- Two of these hold a plate carrier on a round rail, guide it over 167 mm of travel and let it be pulled off by hand for cleaning, without tools.
- Datum: rail axis; x toward the carrier, z up.
- Rail: stainless, 6.35 mm, free from below and from both sides where the clip runs.
- Carrier lug: top face at z 3.3, starting at x 7, 12 mm long along the rail, with M3 threads at x 10.5 and 17.
- A fixed cover wall stands at x -13; the deck is at z -10.2.
- Load: up to 5 N down as a plate is set in. The clip must carry this on top of the rail and hold the carrier down while it moves.
- Wiped with water, detergent and 70% ethanol. No grease.
- Needed: 800 a year.

The clip is bearing and snap at once, so it is acetal: it slides dry on stainless steel and bends without cracking. At 800 a year it is milled as a profile, 8 mm long, and drilled.

A 6.45 mm bore surrounds the rail from above and narrows to a 5.65 mm throat. To pass the rail each jaw must spread (6.35 - 5.65) / 2 = 0.35 mm.

Slots 2.2 mm wide run up beside the jaws to z 6.6. They give each 1.4 mm jaw about 7 mm of free length, so the strain is 3 x 1.4 x 0.35 / (2 x 7²) = 1.5%. Without them the jaws would be rooted beside the rail and far too stiff.

Between the slots a 2 mm wide saddle stays solid and carries the load on top of the rail, so the jaws need only guide and hold down. The mouth flares below the throat to guide the clip on.

Two 3.4 mm holes take the screws into the lug.

CAD program (CadQuery, mm):

```python
"""Rail clip. Here y is up and z runs along the rail."""

import math
import cadquery as cq

SHEET = 1.5
M3_CLEAR = 3.4
BASE_H = 45.5
FOOT_H = 8
DECK = FOOT_H + SHEET + BASE_H
ROD_D = 6.35
RAIL_SPACER = 7
RAIL_Z = DECK + RAIL_SPACER + ROD_D / 2
SLIDER_BORE = 6.45
CARRIER_T = 12
CARRIER_Z = DECK + 1.5
CLIP_SCREWS, CLIP_W, CLIP_TOP = (10.5, 17), 8, 9.5
CLIP_JAW, CLIP_THROAT, JAW_SLOT, JAW_ROOT = 1.4, ROD_D - 0.7, 2.2, 5.5


def clip_outline():
    seat, jaw = CARRIER_Z + CARRIER_T - RAIL_Z, SLIDER_BORE / 2 + CLIP_JAW
    lip = -math.sqrt(SLIDER_BORE ** 2 - CLIP_THROAT ** 2) / 2
    bore = SLIDER_BORE / 2
    end = CLIP_SCREWS[1] + 3.5
    saddle_x = bore - JAW_SLOT
    saddle_y = math.sqrt(bore ** 2 - saddle_x ** 2)
    half = math.asin(-lip / bore) / 2
    grip_x, grip_y = bore * math.cos(half), -bore * math.sin(half)
    slot_r = JAW_SLOT / 2
    slot_top = JAW_ROOT + slot_r
    return (
        cq.Workplane("XY")
        .moveTo(-jaw, -3)
        .lineTo(-3.6, -3)
        .lineTo(-CLIP_THROAT / 2, lip)  # lead-in to both lips
        .threePointArc((-grip_x, grip_y), (-bore, 0))
        # slots free the jaws on both sides of the saddle
        .lineTo(-bore, JAW_ROOT)
        .threePointArc((-bore + slot_r, slot_top), (-saddle_x, JAW_ROOT))
        .lineTo(-saddle_x, saddle_y)
        .threePointArc((0, bore), (saddle_x, saddle_y))
        .lineTo(saddle_x, JAW_ROOT)
        .threePointArc((bore - slot_r, slot_top), (bore, JAW_ROOT))
        .lineTo(bore, 0)
        .threePointArc((grip_x, grip_y), (CLIP_THROAT / 2, lip))
        .lineTo(3.6, -3)
        .lineTo(jaw, -3)
        .lineTo(jaw, JAW_ROOT)
        .threePointArc((jaw + slot_r, slot_top), (jaw + JAW_SLOT, JAW_ROOT))
        .lineTo(jaw + JAW_SLOT, seat)
        .lineTo(end, seat)
        .lineTo(end, CLIP_TOP)
        .lineTo(-jaw, CLIP_TOP)
        .close()
    )


clip = clip_outline().extrude(CLIP_W / 2, both=True).edges("|Z").edges(">Y").fillet(0.5)

screws = (
    cq.Workplane("XZ", origin=(0, CLIP_TOP, 0))
    .pushPoints([(x, 0) for x in CLIP_SCREWS])
    .circle(M3_CLEAR / 2)
    .extrude(CLIP_TOP)
)

result = clip.cut(screws)
```
